A delivery robot shows its state by a long light in each side. Your part holds the LED strip behind the opening and evens out its light.

The opening in the 3 mm plastic side wall is 380 × 22 mm with round ends; an opal pane fills it flush. Take the wall's inner face, at the middle of the opening, as datum. The LED strip is 380 × 20 × 1.6 mm, with 24 LEDs that stand 1.6 mm proud toward the opening. On its back, near the middle, is a socket 8 mm square and 6 mm high that must stay reachable. The strip must come out for replacement without tools that pry.

A tyre turns 14 mm behind the wall, so nothing may reach further than that. The strip gives off 4 W. We need 1,200 pieces a year.

One constant section does the whole job, so I extrude it in opal polycarbonate, which stands the strip's warmth, and saw it to 390 mm.

The section is a U. Its 1.5 mm floor lies against the wall and scatters the light before it reaches the pane. The floor runs out to 30 mm wide, so it laps the 22 mm opening by 4 mm on each side and gives tape a flat to hold. In length it laps 5 mm at each end.

Two grooves, 20.3 mm apart at their bottoms and 1.9 mm high, let the 20 × 1.6 mm strip slide in from the end. They hold it 5.7 mm from the wall, which leaves 2.6 mm between LEDs and floor. The 24 spots, 15.8 mm apart, won't merge at that distance: midway between two LEDs the floor gets 2 / (1 + (7.9 / 2.6)²)² = 0.02 of the direct light that falls straight in front of one. They would need a gap about as large as their spacing, and the 14 mm leave no room for it. More LEDs in the row would only draw a bright line along the opening: 9 mm above or below the row, the floor would get 1 / (1 + (9 / 2.6)²)^1.5 = 0.02 of the direct light in front of it. So I ask the strip's designer for an edge-lit strip with the same board and socket. In place of the 24 LEDs it has a light guide that shines over its whole face, 1.6 mm thick and, with the LEDs at its edge, 17 mm wide, so that it passes between the grooves' lips, 18 mm apart; whether that looks even, also along the opening's long edges, where 2 mm lie in front of each groove's wall, is to be tested. The back stays open for the socket. A dab of neutral silicone at each end keeps the strip from sliding out, and peels off by hand. The channel is 9 mm deep; with the socket the whole reaches 13.3 mm, and with the strip's 0.3 mm of play and a tape 0.2 mm thick 13.8 mm, inside the 14 mm allowed. A thick foam tape would not do. The model draws only the channel, without strip, silicone or tape.

CAD program (FreeCAD, mm):

```python
"""Light channel."""

import FreeCAD as App
import Part
from FreeCAD import Vector

CHANNEL_L, CHANNEL_W, CHANNEL_D, CHANNEL_WALL = 390, 30, 9, 1.5
BAR_W = 20
BAR_T = 1.6
BAR_DEPTH = 5.7


def channel_outline():
    """The opal profile behind the lens; the LED bar slides into its two grooves."""
    leg, groove = BAR_W / 2 - 1, BAR_W / 2 + 0.15  # the strip's light guide, 17 wide, passes between the legs
    half = [(CHANNEL_W / 2, 0), (CHANNEL_W / 2, CHANNEL_WALL), (groove + CHANNEL_WALL, CHANNEL_WALL), (groove + CHANNEL_WALL, CHANNEL_D), (leg, CHANNEL_D),
            (leg, BAR_DEPTH + BAR_T + 0.3), (groove, BAR_DEPTH + BAR_T + 0.3), (groove, BAR_DEPTH), (leg, BAR_DEPTH), (leg, CHANNEL_WALL)]
    return half + [(-x, y) for x, y in half[::-1]]


points = [Vector(-CHANNEL_L / 2, y, z) for y, z in channel_outline()]
profile = Part.Face(Part.makePolygon(points + points[:1]))
channel = profile.extrude(Vector(CHANNEL_L, 0, 0))

result = channel
Part.show(result)
```
